- Closes one end of a foot step on a grapple and holds a hydraulic tee and a hose behind it. One at each end: 1,000 a year.
- Datum: upper rear edge of the square tube below; y to the rear, z up along the tube's rear face.
- Tube: 100 mm square, 12 mm corners, y -100 to 0, top at z 0.
- Step: a channel from y -142 to -12, floor on z 0, edges 28 mm high. Its end is welded to this part.
- Bulkhead tee, 9/16-18 thread, at y 76, z 8. Snap bushing for a 22.2 mm hole in plate up to 6.4 mm, at y 47, z 8.
- A 32 mm reaming bar must pass at y -120, z 36.
- Boot soles rest at z 28; stay below.
- Load: 1500 N on the step's front edge, near this end.
- Outdoors, mud.

A single strip on edge can reach from the step's front to the tee behind the tube. I use 6 mm S355, which suits the snap bushing, and cut it by laser.

The strip is 34 mm high and its top lies at z 25, 3 mm under the boot. A notch drops it 9 mm over the tube's rounded front and rear corners with 0.5 mm of play each side, so it finds its own place for welding.

The step overhangs the tube by 42 mm. With the whole 1500 N on this end, the 25 mm of plate above the tube sees 1500 × 42 / 625 = 101 MPa.

A scoop of 20 mm radius in the top edge lets the reaming bar through with 4 mm to spare. The rear end is rounded to 17 mm about the tee's 15 mm hole. The hose hole lies 29 mm ahead of it, leaving 10 mm of plate between them.

CAD program (CadQuery, mm):

```python
"""Tee bracket.

Origin: centre of the tee's hole, at mid-thickness. It lies at y 76, z 8 from the tube's upper rear edge; the axes point the same way.
"""

import cadquery as cq

SADDLE_PLAY = 1
LEAN, BACK_Z = 18, 74
BACK = cq.Location((0, BACK_Z, 0), (0, 0, 1), LEAN)  # side-view frame on the line of the tube's leaning rear face, BACK_H below its upper edge
TUBE = 100
TUBE_R = 12
UPRIGHT_L = 300
BACK_H = 2 * TUBE + UPRIGHT_L
STEP_D = 130
TEE_BEHIND, TEE_UP, BRACKET_R = 76, 508, 17  # fittings and hoses lie behind the step and under the plane of a sole on it
BRACKET_T, TEE_HOLE_D, HOSE_HOLE_D = 6, 15, 22.2
EYE_BEHIND = 47
HINGE = (-280, 547, 0)
BAR_ROOM = 20  # radius kept clear about HINGE, the axis of the reaming bar

hinge_behind, hinge_up, _ = (BACK.inverse * cq.Location(HINGE)).toTuple()[0]
length = TEE_BEHIND + TUBE_R + STEP_D

bracket = (
    cq.Workplane("YZ")
    .moveTo(-length, -BRACKET_R)
    .lineTo(0, -BRACKET_R)
    .threePointArc((BRACKET_R, 0), (0, BRACKET_R))
    .lineTo(-length, BRACKET_R)
    .close()
    .extrude(BRACKET_T / 2, both=True)
)

tube = (
    cq.Workplane("YZ")
    .center(-TUBE / 2 - TEE_BEHIND, BACK_H - TUBE / 2 - TEE_UP)
    .rect(TUBE + SADDLE_PLAY, TUBE)
    .extrude(BRACKET_T, both=True)
    .edges("|X")
    .fillet(TUBE_R)
)
tee_hole = cq.Workplane("YZ").circle(TEE_HOLE_D / 2).extrude(BRACKET_T, both=True)
hose_hole = (
    cq.Workplane("YZ")
    .center(EYE_BEHIND - TEE_BEHIND, 0)
    .circle(HOSE_HOLE_D / 2)
    .extrude(BRACKET_T, both=True)
)
bar_room = (
    cq.Workplane("YZ")
    .center(hinge_behind - TEE_BEHIND, hinge_up - TEE_UP)
    .circle(BAR_ROOM)
    .extrude(BRACKET_T, both=True)
)

result = bracket.cut(tube).cut(tee_hole).cut(hose_hole).cut(bar_room)
```
